The feedback sensors at the back of a servo motor need a lid that fitters can take off on the machine. It closes against coolant splash.

Take the rear shield's rim as datum. The rim is 140.4 mm square with R17.2 corners and a wall 3.8 wide; a gasket 0.8 thick when squeezed lies on it. Four M6 threads sit on a 165 circle, at 45°. On the axis a spinning screw head, 10.5 across, reaches 7 mm behind the rim.

The gasket sticks after years of heat, so there must be places to pry, and the lid may go back on any way round. The rim has small inward lugs, 23.5 either side of the middle of each side, to bear on there. Frame temperature is up to 113 °C. We make 5,000 a year.

A shallow lid with a flat sealing face suits pressure die casting in A380; only the rim is faced. It is 11 mm high and 3 mm thick over the middle. Its dished inside clears the spinning screw head by 1.8 mm.

The corners are 3 mm lower, so that the M6 button heads stand only 0.3 mm above the back. There the metal is 8 mm thick under each head.

Three notches, 4 mm deep and 7 mm high, take a screwdriver at the joint. A notch would cut right through the thin wall, so lugs inside back it, with about 3.6 mm left at its middle. There are eight lugs, two to a side, matching those on the rim. So the gasket still has a land at every notch, whichever way round the cover goes on.

CAD program (CadQuery, mm):

```python
"""End cover. z = 0 is its sealing face, 0.8 behind the rear shield's rim; its back lies toward -z."""

from math import radians, sqrt, tan
import cadquery as cq

body_w, body_r = 142, 18
stock = 0.5
clear = {3: 3.4, 4: 4.5, 5: 5.5, 6: 6.6}  # clearance holes
bolt_circle = 165
rod_at = bolt_circle / 2 / sqrt(2)
rear_taper = 0.8
rear_wall = 3.8
post_r = 6.5
cover_w, cover_r = body_w - 2 * rear_taper, body_r - rear_taper
cover_h, cover_t, cover_pad, cover_pad_at, cover_dish_d = 11, 3, 3, 47, 116
notch_z, notch_w, notch_l, notch_depth = -23.5, 7, 7, 4
notch_lug = 3.8


def corners(x, y):
    return [(x, y), (-x, y), (-x, -y), (x, -y)]


def box_selector(x, y):
    return cq.selectors.BoxSelector((-x, -y, -1), (x, y, 1))


def rounded_rects(places, w, h, radius):
    return cq.Sketch().push(places).rect(w, h).reset().vertices().fillet(radius).reset()


def room_outline(half_w, post_at, post_radius, lugs):
    """The inside of a box with a screw post in each corner; eight lugs back the cover's pry notches, whichever way round it goes on."""
    post = post_at - post_radius + 20
    inside = box_selector(half_w - 1, half_w - 1)
    beside_lugs = box_selector(10 - notch_z, 2 * half_w) + box_selector(2 * half_w, 10 - notch_z)
    return (
        cq.Sketch()
        .rect(2 * half_w, 2 * half_w)
        .push(corners(post, post))
        .rect(40, 40, mode="s")
        .reset()
        .vertices(inside)
        .fillet(post_radius)
        .reset()
        .vertices(-inside)
        .fillet(2.5)
        .reset()
        .push(corners(half_w + 4, notch_z) + corners(notch_z, half_w + 4))
        .circle(4 + lugs, mode="s")
        .reset()
        .clean()
        .vertices(beside_lugs - inside)
        .fillet(4)
        .reset()
    )


def drafted(outline, z, depth, draft):
    """Solids that go down from their outlines at z, narrowing by the draft angle."""
    solids = []
    for face in outline:
        top = face.outerWire().moved(cq.Location((0, 0, z)))
        bottom = top.offset2D(-depth * tan(radians(draft)), "intersection")[0]
        solids.append(cq.Solid.makeLoft([top, bottom.moved(cq.Location((0, 0, -depth)))]))
    return cq.Workplane("XY").newObject(solids)


pry_notches = [
    cq.Location((cover_w / 2, notch_z, 0)),
    cq.Location((-cover_w / 2, notch_z, 0)),
    cq.Location((-notch_z, cover_w / 2, 0), (0, 0, 1), 90),
]

cover = drafted(rounded_rects([(0, 0)], cover_w, cover_w, cover_r), stock, cover_h + stock, 1.5)

# lowered corners for the screw heads
pads = rounded_rects(corners(cover_pad_at + 20, cover_pad_at + 20), 40, 40, 8)
cover = cover.cut(drafted(pads, cover_pad - cover_h, cover_pad, -6))

# inside
room = (
    drafted(
        room_outline(cover_w / 2 - rear_wall, rod_at, post_r, notch_lug),
        stock,
        cover_h + stock - cover_t - cover_pad,
        4.5,
    )
    .faces("<Z")
    .edges()
    .fillet(0.8)
)
dish = (
    cq.Workplane("XZ")
    .polyline([
        (0, 0),
        (cover_dish_d / 2 + 5, cover_t + cover_pad - cover_h + 2),
        (cover_dish_d / 2, cover_t - cover_h),
        (0, cover_t - cover_h),
    ])
    .close()
    .revolve(360, (0, 0), (0, 1))
    .faces("<Z")
    .edges()
    .fillet(3)
)
cover = cover.cut(room).cut(dish)

# pry notches
notches = rounded_rects(pry_notches, 2 * notch_depth, notch_w + 0.5, 1.2)
cover = cover.cut(drafted(notches, stock, notch_l + stock, 3.5))

for x, y in corners(rod_at, rod_at):
    hole = cq.Solid.makeCone(
        clear[6] / 2,
        clear[6] / 2 + 0.5,
        cover_h - cover_pad + stock,
        cq.Vector(x, y, cover_pad - cover_h),
    )
    cover = cover.cut(cq.Workplane(obj=hole))

result = cover.cut(cq.Workplane("XY").box(2 * body_w, 2 * body_w, 2 * stock, centered=(True, True, False)))
```
